- Drives one tyre of a robot that has both tyres and tracks; the two must travel at the same speed.
- Chain: 08B-1, 12.7 mm pitch, 8.51 mm rollers, 7.75 mm between its inner plates. Its other sprocket has 12 teeth and shares an axle with the track's wheel, whose pitch line has a radius of 94.5 mm. The tyre's radius is 175 mm.
- Datum: the seat on the tyre's axle, a 58 mm flange with six M6 threads on a 46 mm circle. A 32 mm collar stands out from it. The chain's middle lies 3 mm above the seat.
- A track roller turns 14.5 mm above the seat.
- With the tyre off, the floor is 55 mm from the axis; the chain must clear it.
- Peak torque 266 N m. The chain runs open, in grass and dust.
- Yearly need: 100.

Equal speed fixes the teeth: 12 × 175 / 94.5 = 22.2, so 22. The pitch radius is then 44.6 mm. With its plates the chain reaches about 50.5 mm, 4.5 mm off the floor when the tyre is removed.

Grit wears open chain drives, so the teeth are cut from wear plate of 450 HB. A laser cuts this plate as delivered, with teeth, bore and holes in one go and no hardening afterwards. That asks for a flat part, and the axle's flange takes the place of a hub.

The plate is 6 mm thick. That centres it on the chain line 3 mm above the seat and leaves about 0.9 mm to the chain's plates on each side. A 6 mm screw head on top ends 2.5 mm short of the roller. The 32.2 mm bore centres on the collar. Six M6 screws share 266 / 0.023 = 11.6 kN, or 1.9 kN each. Their holes have play, so friction must carry this: at a coefficient of 0.15, each screw has to clamp with 1.9 / 0.15, or about 13 kN. Class 8.8 reaches only about 9.5 kN and would slip at peak torque. The screws must be class 12.9, tightened to 16 N m; they clamp with about 16 kN and hold 2.4 kN each.

The model, in CadQuery:

```python
"""Large sprocket."""

import math
import cadquery as cq

CHAIN_PITCH = 12.7
CHAIN_ROLLER = 8.51
BIG_TEETH = 22
BIG_T = 6
BIG_PCD = 46
BIG_SCREWS = 6
COLLAR_D = 32
CLEARANCE = {2.5: 2.9, 3: 3.4, 4: 4.5, 5: 5.5, 6: 6.6, 8: 9, 10: 11}


def sin(degrees):
    return math.sin(math.radians(degrees))


def cos(degrees):
    return math.cos(math.radians(degrees))


def pitch_radius(teeth):
    return CHAIN_PITCH / 2 / sin(180 / teeth)


def toothed(teeth, thickness):
    """A sprocket's blank, with a gap at +x. Roller seats and tips are to ISO 606; the flanks are straight, where the standard has arcs."""
    r, seat, angle = pitch_radius(teeth), CHAIN_ROLLER / 2 + 0.15, 66
    foot = (r - seat * cos(angle), seat * sin(angle))
    tip = (foot[0] + 7 * sin(angle), foot[1] + 7 * cos(angle))
    gap = (
        cq.Workplane("XY")
        .moveTo(*foot)
        .threePointArc((r - seat, 0), (foot[0], -foot[1]))
        .lineTo(tip[0], -tip[1])
        .lineTo(*tip)
        .close()
        .extrude(thickness)
        .val()
    )
    return (
        cq.Workplane("XY")
        .circle(r + 2.6)
        .extrude(thickness)
        .polarArray(0, 0, 360, teeth)
        .eachpoint(lambda loc: gap.moved(loc), combine="cut")
    )


sprocket = (
    toothed(BIG_TEETH, BIG_T)
    .faces(">Z")
    .workplane(origin=(0, 0, BIG_T))
    .hole(COLLAR_D + 0.2)
    .polarArray(BIG_PCD / 2, 0, 360, BIG_SCREWS)
    .hole(CLEARANCE[6])
)

result = sprocket
```
